On our pipe facer the motor's starter sits on a plate that replaces the lid of the motor's terminal box. Rain must not get in between plate and box; 400 V terminals lie behind. Please design the seal.

Take the centre of the terminal box's opening as datum. The opening is 66 mm in diameter. The flat face round it is 82 mm wide, and reaches 52 mm to one end and 56 mm to the other. The plate covers all of it and has a 36 mm hole in the middle for the motor's wires.

Four M5 screws at (±28, ±28) mm hold the plate. Each passes through a washer 10 mm in diameter and 1 mm thick, which lies between plate and box and sets their distance. The motor vibrates, and the facer is carried about on site.

Quantity: 150 a year, one per facer.

The washers fix the gap at 1 mm, so tightening the screws can't crush the seal. I use closed-cell EPDM foam 1.5 mm thick, which is squeezed by a third and follows an uneven cast face. It is laser cut, so it needs no die.

The outline is that of the box's face, 108 x 82 mm with rounded corners. Because the face reaches further to one end, the gasket does too.

The middle hole is 60 mm, smaller than the box's 66. The washers lie close to the opening: with a 66 mm hole only 1.5 mm of foam would remain between it and the washer holes, and would tear in handling. With 60 mm there are 4.5 mm. The foam then overhangs the opening by 3 mm, well clear of the wires in their 36 mm hole.

The four washer holes are 10.2 mm, so the foam closes round each washer.

The part in build123d (millimetres):

```python
"""Motor gasket. Seals the starter plate to the motor's terminal box."""

from math import acos, sin, tan
from build123d import *

Z = Vector(0, 0, 1)
ORIGIN = (0, 0, 0)
CUT = Mode.SUBTRACT
GASKET_T = 1
FOAM_FREE = 1.5  # foam gaskets are cut so many times as thick as their gap, which shims round the screws keep
STARTER_SCREWS = [(x, y) for x in (-28, 28) for y in (-28, 28)]


def at(point, way=Z, across=None):
    """A place whose z points along way."""
    return Plane(origin=point, z_dir=way, x_dir=across).location


def level(z, points):
    return [(x, y, z) for x, y in points]


def outline(*corners):
    """A face through corners (x, y) or (x, y, radius)."""
    points, turns = [Vector(*c[:2]) for c in corners], []
    for k, (corner, p) in enumerate(zip(corners, points)):
        if len(corner) < 3:
            turns.append((p, p))
            continue
        back, on = (points[k - 1] - p).normalized(), (points[(k + 1) % len(points)] - p).normalized()
        half, r = acos(back.dot(on)) / 2, corner[2]
        turns.append((p + back * (r / tan(half)), p + (back + on).normalized() * (r / sin(half) - r), p + on * (r / tan(half))))
    edges = []
    for turn, following in zip(turns, turns[1:] + turns[:1]):
        if len(turn) == 3:
            edges.append(Edge.make_three_point_arc(*turn))
        if (turn[-1] - following[0]).length > 1e-6:
            edges.append(Edge.make_line(turn[-1], following[0]))
    face = Face(Wire(edges))
    return face if face.normal_at().Z > 0 else outline(*corners[::-1])


def oblong(x0, x1, y0, y1, r=0):
    return outline(*[(x, y, r) if r else (x, y) for x, y in ((x0, y0), (x1, y0), (x1, y1), (x0, y1))])


def boss(d, length, points=(ORIGIN,), way=Z, mode=Mode.ADD):
    with Locations(*[at(p, way) for p in points]):
        Cylinder(d / 2, length, align=(Align.CENTER, Align.CENTER, Align.MIN), mode=mode)


def drill(d, depth, points=(ORIGIN,), way=Z, sink=0):
    """Holes from points along way; sink: the size of the ISO 10642 screw that lies flush in them."""
    boss(d, depth, points, way, CUT)
    if sink:
        with Locations(*[at(p, way) for p in points]):
            Cone(1.12 * sink, d / 2, 1.12 * sink - d / 2, align=(Align.CENTER, Align.CENTER, Align.MIN), mode=CUT)


def block(x0, x1, y0, y1, z0, z1, r=0, mode=Mode.ADD):
    extrude(Pos(0, 0, z0) * oblong(x0, x1, y0, y1, r), z1 - z0, mode=mode)


thickness = FOAM_FREE * GASKET_T
with BuildPart() as part:
    block(-52, 56, -41, 41, 0, thickness, 8)
    drill(60, thickness)
    drill(10.2, thickness, level(0, STARTER_SCREWS))

result = part.part
```
